- Job: hangs one shoulder drive of a delta robot under its base plate. 300 a year.
- Datum: shoulder axis, at the reducer's mounting face; x toward the robot's centre, y up.
- Base: flat steel underside at y = 57, free to be drilled above the bracket.
- Reducer: 64 pilot, 18 long; 86 flange; eight M4 screws on a 79 circle, the first at 7.5°.
- Arm: 20 wide and 10 thick, on the other side. Its near face sweeps 19.5 from the mounting face. It points outward and works from 38° above level to 88° below; it must be stopped just beyond both. A fitter must be able to set it level.
- Drive cover: hexagon 98 across flats, corner upward, on the reducer's side. It has M5 threads on a 100 circle at 30°, 150° and 270°, and is screwed on from the arm's side. The foam gasket between it and the bracket also seals against the base.
- Load: 72 N·m about the axis, reversing at each pick.
- Surroundings: splashes, 0 to 45 °C.

Reversing torque has to reach the base through one edge, so this is a solid steel plate, 18 mm thick and 100 mm wide, milled from three sides and painted. At 18 mm it supports the reducer's whole pilot and leaves 1.5 mm to the arm.

Three M8 threads in the top edge, 38 mm apart, take the torque: 72 N·m over 76 mm is 950 N on the outer ones. Two 6 mm dowels between them fix the position.

The cover's screw heads are sunk 4.5 mm. They stand 0.5 mm proud, and the arm passes 1 mm above them.

Two M8 threads at 45 mm radius take stop screws. A 13 mm head and the 20 mm arm touch 21.5° from the screw's centre, so threads at 120° and 290° stop the arm half a degree outside its range. A 6 mm hole, 13 mm below the axis line, takes a gauge pin on which the arm rests level.

The lower end is pointed, to follow the cover.

The part in CadQuery (millimetres):

```python
"""Bracket."""

import math
import cadquery as cq

ARM_W = 20
PITCH = {2: 0.4, 3: 0.5, 4: 0.7, 5: 0.8, 8: 1.25, 10: 1.5}
CLEARANCE = {2: 2.4, 3: 3.4, 4: 4.5, 5: 5.5, 8: 9}
COUNTERBORE = {2: 5, 3: 6.5, 4: 7.5, 5: 9.2, 8: 14}
LEAD_IN = 0.4


def polar(radius, angle):
    return radius * math.cos(math.radians(angle)), radius * math.sin(math.radians(angle))


def ring(diameter, count, start=0):
    return [polar(diameter / 2, start + 360 * k / count) for k in range(count)]


BRACKET_T = 18
BRACKET_W = 100
BRACKET_TOP, BRACKET_HIP, BRACKET_TIP_R = 57, 29.5, 14
STOP_SCREWS = [polar(45, 120), polar(45, 290)]
COVER_SCREWS, COVER_SCREW_SEAT = ring(100, 3, 30), 4.5 - BRACKET_T  # sunk, so that the arm passes over them
BRACKET_BOLTS, BRACKET_DOWELS = (-38, 0, 38), (-19, 19)  # along the top edge
ARM_GAUGE_D = 6  # mastering, with the other two arms lowered: the arm is level when it rests on a gauge pin in this hole
ARM_GAUGE = (-42, -(ARM_W + ARM_GAUGE_D) / 2)
BRACKET_DEPTHS = dict(flange=10, stop=12, bolt=11.5, dowel=9, gauge=9)  # of its blind holes
DRIVE_TURN = -60  # keeps the reducer's screws clear of the stop screws
REDUCER = dict(pilot=64, pcd=79, screw=4, screws=8)


def tapped(part, size, depth, at):
    """Tapped holes, drilled two pitches past the thread."""
    return (
        part.pushPoints(at).circle(size / 2).cutBlind(depth)
        .pushPoints(at).circle((size - PITCH[size]) / 2)
        .cutBlind(depth + math.copysign(2 * PITCH[size], depth))
    )


def reducer_screws(reducer, turned=0):
    return ring(reducer["pcd"], reducer["screws"], 180 / reducer["screws"] + turned)


FLANGE_SCREWS = reducer_screws(REDUCER, DRIVE_TURN)

side = BRACKET_W / 2
underside = cq.Workplane("XY", origin=(0, 0, -BRACKET_T))
top = cq.Workplane("XZ", origin=(0, BRACKET_TOP, -BRACKET_T / 2))  # looks into the part

bracket = (
    cq.Workplane("XY")
    .polyline([(side, BRACKET_TOP), (-side, BRACKET_TOP), (-side, -BRACKET_HIP),
               (0, -BRACKET_HIP - side * math.tan(math.radians(30))), (side, -BRACKET_HIP)])
    .close()
    .extrude(-BRACKET_T)
    .edges("|Z").edges("<<Y[-2]").fillet(3)
    .edges("<Y").fillet(BRACKET_TIP_R)
    .pushPoints([(0, 0)]).hole(REDUCER["pilot"])
    .edges("<Z or (>Z and (not >Y))").chamfer(LEAD_IN)  # square where the gasket meets the base
    .pushPoints(COVER_SCREWS).hole(CLEARANCE[5])
)
bracket = tapped(bracket, REDUCER["screw"], -BRACKET_DEPTHS["flange"], FLANGE_SCREWS)

bracket = (
    bracket.copyWorkplane(underside)
    .pushPoints(COVER_SCREWS).circle(COUNTERBORE[5] / 2).cutBlind(COVER_SCREW_SEAT + BRACKET_T)
)
bracket = tapped(bracket, 8, BRACKET_DEPTHS["stop"], STOP_SCREWS)
bracket = bracket.pushPoints([ARM_GAUGE]).circle(ARM_GAUGE_D / 2).cutBlind(BRACKET_DEPTHS["gauge"])

bracket = tapped(bracket.copyWorkplane(top), 8, BRACKET_DEPTHS["bolt"], [(x, 0) for x in BRACKET_BOLTS])
bracket = bracket.pushPoints([(x, 0) for x in BRACKET_DOWELS]).circle(6 / 2).cutBlind(BRACKET_DEPTHS["dowel"])

result = bracket
```
